- A lineman on the ground works a pole-mounted switch with this arm. His hook stick can only pull down, both to open and to close.
- The arm turns 56°, from 28° on one side of level to 28° on the other.
- Centre: it is fixed to the outer face of a 44 mm hub. An M8 bolt on the axis passes through it into the shaft.
- Pulling eyes: rings of 8 mm rod, 58 mm outside, their centres 301 mm from the axis.
- Lock: a 16 mm bolt crosses the arm's path level with the axis and 240 mm from it. It must stop the arm within 32° of either end position. Shot, it reaches 10 mm beyond the hub's face; withdrawn, it ends 4 mm behind it.
- Load: normally up to 300 N at an eye; it must bear 600 N.
- Outdoors, very heavy pollution, -25 to +40 °C. 500 a year.

Since the stick only pulls, the arm has two equal halves: whichever eye is up is the one to pull. It is a flat bar of 304, 8 mm thick and 44 mm wide, laser-cut in one piece, with hub and eyes welded on. Each end is cut to a hollow that seats its ring.

At the hub's edge 600 N gives 600 x 279 = 167 N m, or 65 MPa. Each half also has an open hook inside its eye, and the notch behind it leaves 20 mm of width. This is the weakest section: 600 x 101 / (8 x 20² / 6) = 114 MPa, against a yield of about 205.

At the lock bolt the edges lie 26 and 22 mm from the centre line, so the arm meets the bolt after about 20° from either position. The 8 mm thickness lies wholly within the bolt's reach, and the withdrawn bolt clears it by 4 mm.

The hole in the middle is 9 mm, for the M8 bolt.

CAD program (CadQuery, mm):

```python
"""Arm."""

import cadquery as cq

ARM_T, ARM_W, EYE_AT, EYE_R, EYE_SEAT = 8, 44, 301, 25, 28
EYE_WIRE = 8


def outline(*corners):
    """A polygon; a third number rounds that corner."""
    points = [c[:2] for c in corners]
    sketch = cq.Sketch().polygon([*points, points[0]])
    for u, v, radius in (c for c in corners if len(c) == 3):
        sketch = sketch.reset().vertices(cq.selectors.NearestToPointSelector((u, v, 0))).fillet(radius)
    return sketch.reset()


def both_sides(*corners):
    """The corners of a right half, followed by those of the left."""
    return [*corners, *[(-c[0], *c[1:]) for c in corners[::-1]]]


w, end, seat = ARM_W / 2, EYE_AT - EYE_R, EYE_SEAT / 2
bar = outline(*both_sides((end - 22, -w, 25), (end - 10, -seat, 6), (end + 2, -seat), (end + 2, seat), (end - 12, seat, 4), (end - 16, w + 4, 9), (end - 40, w + 4, 5),
                          (end - 40, 12, 3), (end - 30, 10, 3), (end - 32, -2, 7), (end - 76, -2, 10), (end - 84, w, 5)))  # a hook at each end

result = (
    cq.Workplane("XY")
    .placeSketch(bar)
    .extrude(ARM_T)
    .faces(">Z")
    .workplane(origin=(0, 0, 0))
    .hole(2 * 4.5)
    .faces(">Z")
    .workplane(origin=(0, 0, 0))
    .rarray(2 * EYE_AT, 1, 2, 1)
    .hole(2 * EYE_R + EYE_WIRE)
)
```
